This pinion drives the turntable of a scanning station from a worm gearbox. Heights are from the gearbox's flange face.
- Mating gear: 90 teeth, module 2, 20°, 15 mm wide, from 33 to 48. It must turn five times slower than the pinion, at a centre distance of 108 mm.
- Gearbox shaft: 14 mm, from a shoulder at 5 to its end at 35, with a key 5 wide and 25 long from 7 to 32.
- Torque at the turntable: 50 N m rated, 120 N m at peak, in both directions, at up to 50°/s.
- The pinion must not creep along the shaft, and comes off upward for service.
- Oiled at assembly, little dust, 150 a year.

Five to one against 90 teeth means 18 teeth, just above the 17 where a 20° tooth starts to be undercut. The pitch circle is 36 mm.

The shaft ends at 35 and the gear starts at 33, so the teeth must stand out beyond the shaft's end. I put them on top of a hub 27 mm long that takes the key. The hub is 30 across, under the 31 mm root circle, so the hob runs out over it. The teeth are 17 wide, one more than the gear on each side, so its height needn't be exact.

At peak the pinion carries 24 N m, or 1330 N at the teeth: 1330 / (15 × 2 × 0.31) = 143 MPa at the root. C45 bears that without hardening. It is turned, hobbed, broached and oiled.

An M4 set screw in the hub presses on the key and stops it creeping. Each tooth is 0.05 thin for backlash.

CAD program (CadQuery, mm):

```python
"""Pinion. Height 0 is the underside of the teeth, 32 above the gearbox's flange face."""

import math
import cadquery as cq

MODULE = 2
PINION_TEETH = 18
BACKLASH = 0.05
GEAR_W = 15
PINION_HUB = 27
PINION_BORE = 14
KEY_W = 5
KEY_TO = 9.3


def polar(r, angle):
    return (r * math.cos(math.radians(angle)), r * math.sin(math.radians(angle)))


def gear_outline(teeth):
    """Involute teeth of 20 degrees, the first one on +x."""
    pitch_r = MODULE * teeth / 2
    base_r, root_r, tip_r = pitch_r * math.cos(math.radians(20)), pitch_r - 1.25 * MODULE, pitch_r + MODULE

    def involute(r):
        angle = math.acos(min(base_r / r, 1))
        return math.tan(angle) - angle

    def half(r):
        return math.degrees((math.pi * MODULE / 2 - BACKLASH) / (2 * pitch_r) + involute(pitch_r) - involute(r))

    low = max(base_r, root_r)
    flank_r = (low + tip_r) / 2
    step = 360 / teeth
    outline = cq.Workplane("XY").moveTo(*polar(root_r, -half(low)))
    for k in range(teeth):
        middle = k * step
        if low > root_r:
            outline = outline.lineTo(*polar(low, middle - half(low)))
        outline = (
            outline.threePointArc(polar(flank_r, middle - half(flank_r)), polar(tip_r, middle - half(tip_r)))
            .threePointArc(polar(tip_r, middle), polar(tip_r, middle + half(tip_r)))
            .threePointArc(polar(flank_r, middle + half(flank_r)), polar(low, middle + half(low)))
        )
        if low > root_r:
            outline = outline.lineTo(*polar(root_r, middle + half(low)))
        outline = outline.threePointArc(polar(root_r, middle + step / 2), polar(root_r, middle + step - half(low)))
    return outline.close()


length = PINION_HUB + GEAR_W + 2

hub = (
    cq.Workplane("XY", origin=(0, 0, -PINION_HUB))
    .circle(15)
    .circle(PINION_BORE / 2)
    .extrude(length)
    .faces("<Z")
    .edges()
    .chamfer(0.5)
    .faces(">Z")
    .edges(cq.selectors.RadiusNthSelector(0))
    .chamfer(0.5)
)
teeth = gear_outline(PINION_TEETH).moveTo(0, 0).circle(10).extrude(GEAR_W + 2)

# keyway DIN 6885 for a 14 shaft
keyway = cq.Workplane("XY", origin=(0, 0, -PINION_HUB)).box(KEY_TO, KEY_W, length, centered=(False, True, False))

# M4 thread, from the hub's outside into the keyway
screw_hole = cq.Workplane("YZ", origin=(0, 0, -8)).circle(4 / 2).extrude(15 + 0.3)

result = hub.union(teeth).cut(keyway).cut(screw_hole)
```
